A ball launcher's head tilts on one pivot at its side. This journal is fixed to the head and turns in a plate, without play although everything hangs from one side.

Stack, outward from the head's flat seat:
- this part's own bearing face against the head;
- a PTFE washer, 20 × 36 × 1, to be kept centred;
- the plate, 6 thick, with a lined bush of 10 bore whose flange adds 1 outside;
- shim rings, 1 in all;
- a disc spring, 20 × 10.2, which gives 240 N when 0.75 high;
- a 25 mm washer, drawn by an M6 screw into a nut in the head.

The screw must be fully tight while the spring keeps its 0.75. The joint must stay shut under 4 N m across it. A knock brings 470 N radially. Tilt is by hand, 55 degrees in all. Make 3,000 a year.

Two things decide this part: how wide it sits, and how long it is.

For width, the spring's 240 N must resist 4 N m of tipping. A flange 36 across gives 240 × 0.018 = 4.3 N m, and matches the PTFE washer. It is 1.5 thick.

For length, the M6 screw clamps the washer hard against the journal's end, so the journal sets the spring's height. The stack is 1.5 + 1 + 6 + 1 + 1 + 0.75 = 11.25. Shims take up the scatter of the other pieces.

The journal is 9.97 across in the 10 mm lining. A knock presses it with 470 / (10 × 7) = 6.7 MPa, which a lined bush carries. A step 19.8 across and 0.6 high centres the PTFE washer and stays below its surface. The bore is 6.2, for the screw.

Brass bar turns quickly to these sizes; the flange is faced afterwards, since it seats on the head.

CAD program (build123d, mm):

```python
"""Pivot bush."""

import functools
import math
from build123d import *

SUPPORT_T = 6
PIVOT_D, PIVOT_PLAY, PIVOT_FLANGE_D, PIVOT_FLANGE, PIVOT_BORE = 10, 0.03, 36, 1.5, 6.2
THRUST_BORE, THRUST_T, LINING_T, SEAT_WASHER_T = 20, 1, 1, 1  # PTFE washer inside the support, PTFE-lined bush and DIN 988 shim rings outside
PIVOT_STEP_D, PIVOT_STEP = THRUST_BORE - 0.2, 0.6
DISC_SPRING_FITTED = 0.75
PIVOT_L = PIVOT_FLANGE + THRUST_T + SUPPORT_T + LINING_T + SEAT_WASHER_T + DISC_SPRING_FITTED


def outline(*corners):
    """A flat outline through (u, v) or (u, v, corner radius)."""
    if sum(a[0] * b[1] - b[0] * a[1] for a, b in zip(corners, corners[1:] + corners[:1])) < 0:
        corners = corners[::-1]
    face = Face(Wire.make_polygon([c[:2] for c in corners]))
    for c in corners:
        if len(c) > 2:
            face = face.fillet_2d(c[2], [min(face.vertices(), key=lambda v: math.dist((v.X, v.Y), c[:2]))])
    return face


@functools.cache
def make_pivot_bush():
    """Journal of the tilt. Its step centres the thrust washer, and its length sets the disc spring"""
    r, step, top, end = (PIVOT_D - PIVOT_PLAY) / 2, PIVOT_STEP_D / 2, PIVOT_FLANGE + PIVOT_STEP, PIVOT_L
    with BuildPart() as bush:
        with BuildSketch(Plane.XZ):
            add(outline((PIVOT_BORE / 2, 0), (PIVOT_FLANGE_D / 2, 0), (PIVOT_FLANGE_D / 2, PIVOT_FLANGE), (step, PIVOT_FLANGE), (step, top), (r, top), (r, end - 0.3), (r - 0.3, end), (PIVOT_BORE / 2, end)))
        revolve(axis=Axis.Z)
    return bush.part


result = make_pivot_bush()
```
